Plastic chips must stay out of a robot's wrist joint, where a tilting head is screwed to a reducer's output inside a fork. The part goes between the two and turns with them, up to 115 degrees each way.

From the output's face, toward the head: the output is 76 mm across, with twelve M4 threads on 57 mm; a hollow shaft of 35 mm turns in its middle. The head has a 44 mm bore, 2.5 mm deep, and relies on this part to centre it. It may stand up to 3 mm off the output. On the other side, 3 mm behind the output's face, lies the fork's flat cheek, rounded to a radius of 63 mm, with a 90 mm opening for the reducer.

The head's twelve M4 x 14 screws pass through and clamp it; they bear on a 2 mm steel ring, which lies on the head's 5 mm floor. 204 N m go across the part by friction. 300 a year.

The disc has two jobs: to cover the 90 mm opening, and to centre the head. Turning does both registers on one axis, so I turn it from 6061-T6, drill it in a jig and anodise it black.

Outside it is 122 mm, just inside the cheek's rounded end. That gives a gap 16 mm long from the rim to the opening, and the disc's back runs 1.5 mm from the cheek. Chips have to travel inward along that gap. It doesn't touch, so it doesn't wear, but it won't stop fine dust as a lip seal would.

A 76 mm recess, 1.5 mm deep, fits over the output. On the other face a 44 mm spigot, 2 mm high, enters the head with 0.03 mm of play. The bore of 37 mm clears the hollow shaft.

Only 2 mm of metal lies between output and head, so the twelve 14 mm screws still reach 5 mm into the output's threads.

The part in build123d (millimetres):

```python
"""Dust disc."""

import math
from typing import NamedTuple
from build123d import *

class Holes(NamedTuple):
    """Holes made from the side `way`, from a face at `at`. kind: drill, ream, tap, or sink (flat bottom). over: metal above that face.
    swing: the angle and the centre about which they are turned in plan."""
    way: str
    at: float
    spots: list
    d: float
    depth: float
    kind: str = "drill"
    through: bool = False
    over: float = 0
    fine: float = 0
    swing: tuple = (0, (0, 0))

    @property
    def pitch(self):
        return self.fine or SCREW_SIZES[self.d].pitch

    @property
    def drilled(self):
        return self.depth + (3 * self.pitch if self.kind == "tap" and not self.through else 0)

    @property
    def places(self):
        angle, centre = self.swing
        return [Pos(centre) * Rot(0, 0, angle) * facing(self.way, self.at, spot).location for spot in self.spots]


class Seat(NamedTuple):
    """A round bore or face, cut from the side `way` between the levels top and floor. lead: chamfer at its mouth. island: what stays in its middle."""
    way: str
    spot: tuple
    d: float
    top: float
    floor: float
    lead: float = 0
    island: float = 0


class Flat(NamedTuple):
    """A face or pocket with an outline of (a, b, radius) corners, cut from the side `way` between the levels top and floor."""
    way: str
    corners: list
    top: float
    floor: float


class Turned(NamedTuple):
    """A turned piece about z: its outside, its bore and its circlip grooves as (diameter, from, to) steps. A bore of 0 is solid.
    A step may end with the diameter and the length of a long lead-in at its top."""
    outside: list
    inside: list
    grooves: tuple = ()


class Screw(NamedTuple):
    pitch: float
    head: float
    key: float
    hole: float
    sink: float


class StrainWave(NamedTuple):
    """Hollow strain wave unit: z = 0 is the seat of the flange, the output face lies at z = face, the input end at z = -end."""
    size: int
    od: float
    flange: float
    body: float
    back: float
    face: float
    end: float
    output: float
    shaft: float
    bore: float
    input: float
    case_spots: list
    case_screw: float
    output_spots: list
    output_screw: float
    input_spots: list
    input_screw: float
    grams: tuple


def polar(radius, angle, centre=(0, 0)):
    return centre[0] + radius * math.cos(math.radians(angle)), centre[1] + radius * math.sin(math.radians(angle))


def circle_of(pcd, count, start=0, centre=(0, 0)):
    return [polar(pcd / 2, start + 360 * k / count, centre) for k in range(count)]


CENTRE = (0, 0)
PLAY = 0.03  # taken off a spigot that slides into its bore
EDGE = 0.5  # chamfer of turned edges
SCREW_SIZES = {3: Screw(0.5, 5.5, 2.5, 3.4, 6.5), 4: Screw(0.7, 7, 3, 4.5, 8), 5: Screw(0.8, 8.5, 4, 5.5, 10), 6: Screw(1, 10, 5, 6.6, 11),
               8: Screw(1.25, 13, 6, 9, 15), 10: Screw(1.5, 16, 8, 11, 18), 12: Screw(1.75, 18, 10, 13.5, 20)}  # ISO 4762, ISO 273
WAVE_25 = StrainWave(25, 115, 9, 90, 27.5, 21, 33.5, 76, 35, 29, 42, circle_of(102, 12, 7.5), 4, circle_of(57, 12, 15), 4, circle_of(35.5, 6), 3, (1428, 420, 200))
DUST_DISC_SHEET = 2
TILT_PILOT_SIZE = 44
DUST_DISC = Turned([(122, -1.5, DUST_DISC_SHEET), (TILT_PILOT_SIZE - PLAY, DUST_DISC_SHEET, DUST_DISC_SHEET + 2)], [(WAVE_25.output, -1.5, 0), (WAVE_25.shaft + 2, 0, DUST_DISC_SHEET + 2)])
DUST_DISC_HOLES = Holes("+Z", DUST_DISC_SHEET, WAVE_25.output_spots, 4.5, DUST_DISC_SHEET, through=True)
WAYS = {sign + name: Vector(*way) * (1 if sign == "+" else -1) for name, way in (("X", (1, 0, 0)), ("Y", (0, 1, 0)), ("Z", (0, 0, 1))) for sign in "+-"}


def across(axis, at):
    """The plane square to an axis, whose sketch coordinates are the two others: (y, z), (x, z) or (x, y)."""
    return {"X": Plane.YZ.offset(at), "Y": Plane.XZ.offset(-at), "Z": Plane.XY.offset(at)}[axis[-1]]


def facing(way, at, spot=CENTRE):
    """The plane at a spot that looks along `way`."""
    plane = across(way, at)
    return Plane(plane.from_local_coords(tuple(spot)), plane.x_dir, WAYS[way])


def inset_corners(corners, inset):
    """Corners, given anticlockwise, with every edge moved in by inset (one number, or one for the edge after each corner)."""
    insets = inset if isinstance(inset, list) else [inset] * len(corners)
    points = [Vector(a, b) for a, b, _ in corners]
    ways = [(q - p).normalized() for p, q in zip(points, points[1:] + points[:1])]
    moved = []
    for k, (_, _, radius) in enumerate(corners):
        turn = ways[k - 1].cross(ways[k]).Z
        point = points[k] + (ways[k] * insets[k - 1] - ways[k - 1] * insets[k]) / turn
        moved.append((point.X, point.Y, radius and max(radius - math.copysign(1, turn) * (insets[k - 1] + insets[k]) / 2, 1)))
    return moved


def contour(corners, inset=0):
    """A polygon with rounded corners."""
    corners = inset_corners(corners, inset) if inset else corners
    points, bends, edges = [Vector(a, b) for a, b, _ in corners], [], []
    for k, (point, (_, _, radius)) in enumerate(zip(points, corners)):
        back, on = (points[k - 1] - point).normalized(), (points[(k + 1) % len(points)] - point).normalized()
        half = math.radians(back.get_angle(on)) / 2
        leg = radius / math.tan(half)
        bends.append((point + back * leg, radius and point + (back + on).normalized() * (radius / math.sin(half) - radius), point + on * leg))
    for (start, middle, end), following, (_, _, radius) in zip(bends, bends[1:] + bends[:1], corners):
        if radius:
            edges.append(Edge.make_three_point_arc(start, middle, end))
        if (end - following[0]).length > 1e-6:
            edges.append(Edge.make_line(end, following[0]))
    return Face(Wire(edges))


def prism(axis, corners, start, end, mode=Mode.ADD, shape=contour):
    return extrude(across(axis, start) * shape(corners), end - start, dir=WAYS["+" + axis[-1]], mode=mode)


def turned(profile, plane=Plane.XY, mode=Mode.ADD):
    """Revolves (radius, height) or (radius, height, fillet) points about the plane's normal."""
    section = Plane.XZ * contour([(*point, 0)[:3] for point in profile])
    return revolve(plane * section, Axis(plane.origin, plane.z_dir), mode=mode)


def cut(*features):
    """Machines Holes, Seats and Flats into the part that is being built."""
    for feature in features:
        if isinstance(feature, Flat):
            prism(feature.way, feature.corners, feature.floor, feature.top + (1 if feature.way[0] == "+" else -1), Mode.SUBTRACT)
        elif isinstance(feature, Seat):
            r, depth, lead = feature.d / 2, abs(feature.top - feature.floor), feature.lead
            mouth = [(r, -lead), (r + lead, 0), (r + lead, 0.5)] if lead else [(r, 0.5)]
            turned([(feature.island / 2, -depth), (r, -depth), *mouth, (feature.island / 2, 0.5)], facing(feature.way, feature.top, feature.spot), Mode.SUBTRACT)
        else:
            r, core = feature.d / 2, (feature.d - feature.pitch) / 2 if feature.drilled > feature.depth else 0
            floor = [(0, -feature.drilled), (core, -feature.drilled), (core, -feature.depth)] if core else [(0, -feature.depth)]
            tool = turned([*floor, (r, -feature.depth), (r, feature.over + 0.5), (0, feature.over + 0.5)], mode=Mode.PRIVATE)
            add([place * tool for place in feature.places], mode=Mode.SUBTRACT)


def stepped(steps, side=1):
    """Turning points (radius, z) of an outside, or with side -1 of a bore; every corner that stands out is chamfered."""
    points, sizes = [], [step[0] for step in steps]
    for (d, start, end, *lead), before, after in zip(steps, [None] + sizes, sizes[1:] + [None]):
        for z, way, beside in ((start, 1, before), (end, -1, after)):
            rise = 3 if beside is None else side * (d - beside)
            edge = min(EDGE, rise / 6, (end - start) / 4) if d else 0
            points += ([(d / 2 - side * edge, z), (d / 2, z + way * edge)] if edge > 0 else [(d / 2, z)])[::way]
        if lead:
            points[-2:] = [(d / 2, end - lead[1]), (lead[0] / 2, end)]
    return list(dict.fromkeys(points))


def lathe_part(piece):
    turned(stepped(piece.outside) + stepped(piece.inside, -1)[::-1])
    for d, start, end in piece.grooves:
        turned([(d / 2, start), (d, start), (d, end), (d / 2, end)], mode=Mode.SUBTRACT)


with BuildPart() as disc:
    lathe_part(DUST_DISC)
    cut(DUST_DISC_HOLES)

result = disc.part
```
